The ram of a 3 t bottle jack passes 29.4 kN from the saddle down to the piston. Its foot, the datum, stands on the piston head's shoulder, and an 18.54 mm spigot, 12 mm long, is pressed up into it. The saddle's underside rests 119 mm above the datum when screwed home. Below the saddle hangs a Tr18 x 4 screw, 73 mm long, that must turn out by 53 mm before it takes the load; a 16 mm washer on its lower end then has to catch on the ram. Outside, the ram slides 105 mm through a 24 mm iron bore with an O-ring, and stands out in rain and grit. 50,000 a year.

A hollow ram can hold the screw, so it starts as thick C45 tube. It is drilled out from the foot and threaded at the nose.

The top 20 mm is the nut, with a 14 mm minor diameter. Below it the bore opens to 18.5 mm, which passes the 18 mm screw and its washer; the step between them catches the washer after 73 - 20 = 53 mm of travel. The same 18.5 mm bore takes the spigot with 0.04 mm of interference, and a small chamfer leads it in.

The outside is ground to 23.9 mm and hard chromed, against rust and for the O-ring, with 0.1 mm of play in the guide. The load gives 164 MPa in the tube wall. At the chamfered foot it rises to 29,400 N / 140 mm² = 210 MPa. The last 3 mm of the nose is 22 mm across.

The highest figure is on the nose's end face. With the screw home, the saddle's underside, flat out to 20 mm across, bears on a ring from 16 to 20 mm. That is 113 mm², of which the open thread groove takes 29 mm²: 29,400 N / 84 mm² = 350 MPa. Normalised C45 yields at 340 MPa at best, so a nose of that steel would be bruised at the rated load. Before the ram is made, the tube must be ordered quenched and tempered, with a yield point of at least 430 MPa.

The part in CadQuery (millimetres):

```python
"""Ram."""

import cadquery as cq
from math import radians, tan

RAM_D, RAM_L, NOSE_D, NOSE_L = 23.9, 119, 22, 3
RAM_BORE, NUT_L = 18.5, 20
LEAD = 4
NUT_MINOR = 14
FLANK = 15
NUT_TIP = 1.5
RELIEF_R = 1
RAM_OUTSIDE = [(RAM_D / 2 - 0.3, 0), (RAM_D / 2, 0.3), (RAM_D / 2, RAM_L - NOSE_L - 2), (NOSE_D / 2, RAM_L - NOSE_L), (NOSE_D / 2, RAM_L - 0.5), (NOSE_D / 2 - 0.5, RAM_L)]


def thread_groove(r_bottom, r_mouth, tip, z_from, z_to):
    """Turns of a right-handed trapezoidal groove that crosses +x at z_from and at every lead above it."""
    mouth = tip + 2 * abs(r_mouth - r_bottom) * tan(radians(FLANK))
    path = cq.Wire.makeHelix(LEAD, LEAD, r_bottom)
    turn = (
        cq.Workplane("XZ")
        .polyline([(r_bottom, -tip / 2), (r_mouth, -mouth / 2), (r_mouth, mouth / 2), (r_bottom, tip / 2)])
        .close()
        .sweep(cq.Workplane(obj=path), isFrenet=True)
    )
    return [turn.translate((0, 0, z)) for z in range(z_from, z_to, LEAD)]


nut_z = RAM_L - NUT_L
inside = [(RAM_BORE / 2 + 0.3, 0), (RAM_BORE / 2, 0.5), (RAM_BORE / 2, nut_z), (NUT_MINOR / 2, nut_z), (NUT_MINOR / 2, RAM_L - RELIEF_R), (NUT_MINOR / 2 + RELIEF_R, RAM_L)]
ram = (
    cq.Workplane("XZ")
    .polyline(RAM_OUTSIDE + inside[::-1])
    .close()
    .revolve(360, (0, 0, 0), (0, 1, 0))
)
for turn in thread_groove(RAM_BORE / 2 - 0.05, NUT_MINOR / 2 - 0.2, NUT_TIP, nut_z - LEAD, RAM_L + 1):
    ram = ram.cut(turn)

result = ram
```
